On a robot's forearm, a thick hose starts at a clamp that stands out to the front of a steel bracket. This part carries the clamp out from the bracket, to which it is joined for good.

- Datum: the middle of the outer edge of the bracket's level ledge, on its top face. The ledge is 116 mm wide and flat for 61 mm inward.
- The clamp hangs below. Its seat faces down, level with the ledge's top face, and its centre is 148 mm forward and 45 mm outward of the datum.
- The clamp's foot is 60 × 28 mm, with two M6 screws 44 mm apart that reach 6 mm past the seat. Its rear end is turned 17 degrees outward.
- The hose pulls with up to 190 N along its axis, 52 mm below the seat.
- Outdoors, constant motion; 1,500 a year.

Since the clamp's seat is level with the ledge's top, one flat plate can lie on the ledge and reach straight out to the clamp. It is laser-cut from 6.35 mm mild steel, welded to the bracket and painted afterwards.

On the ledge its inner edge is 92 mm long, and its rear end stops 12 mm short of the ledge's, which leaves room for a fillet weld. From there it runs forward and outward, and narrows only at the clamp, whose whole foot it backs.

The pull bends it with 190 × 0.052 = 10 N m. Over a width of about 70 mm that is 21 MPa, low enough for constant motion. The thickness comes from the screws: they reach in 6 mm, and the M6 threads run right through the plate, so no nuts are needed above.

The model, in FreeCAD:

```python
"""Hose arm. X points to the rear, Y inward and Z up. The plate's underside is z = 0, and the brief's datum lies at (20, -170, 0)."""

import FreeCAD as App
import Part
from FreeCAD import Vector

STRAP = 6.35
Z = Vector(0, 0, 1)

CLAMP_SCREWS = (-22, 22)
CLAMP_SCREW_D = 6
HOSE_CLAMP_AT = Vector(-128, -215, 0)
HOSE_CLAMP_ACROSS = Vector(1, -0.3, 0).normalize()

# corners (x, y, radius)
HOSE_ARM = [(66, -128, 6), (-26, -128, 6), (-165, -186, 10), (-165, -232, 10), (-92, -252, 10), (66, -160, 6)]


def make_hose_arm():
    points = [Vector(x, y, 0) for x, y, r in HOSE_ARM]
    arm = Part.Face(Part.makePolygon(points + points[:1])).extrude(Z * STRAP)
    for x, y, r in HOSE_ARM:
        middle = Vector(x, y, STRAP / 2)
        arm = arm.makeFillet(r, [e for e in arm.Edges if e.CenterOfMass.distanceToPoint(middle) < 0.001])

    # clamp screws
    for x in CLAMP_SCREWS:
        at = HOSE_CLAMP_AT + HOSE_CLAMP_ACROSS * x
        arm = arm.cut(Part.makeCylinder(CLAMP_SCREW_D / 2, STRAP + 2, at - Z, Z))
    return arm


result = make_hose_arm()
Part.show(result)
```
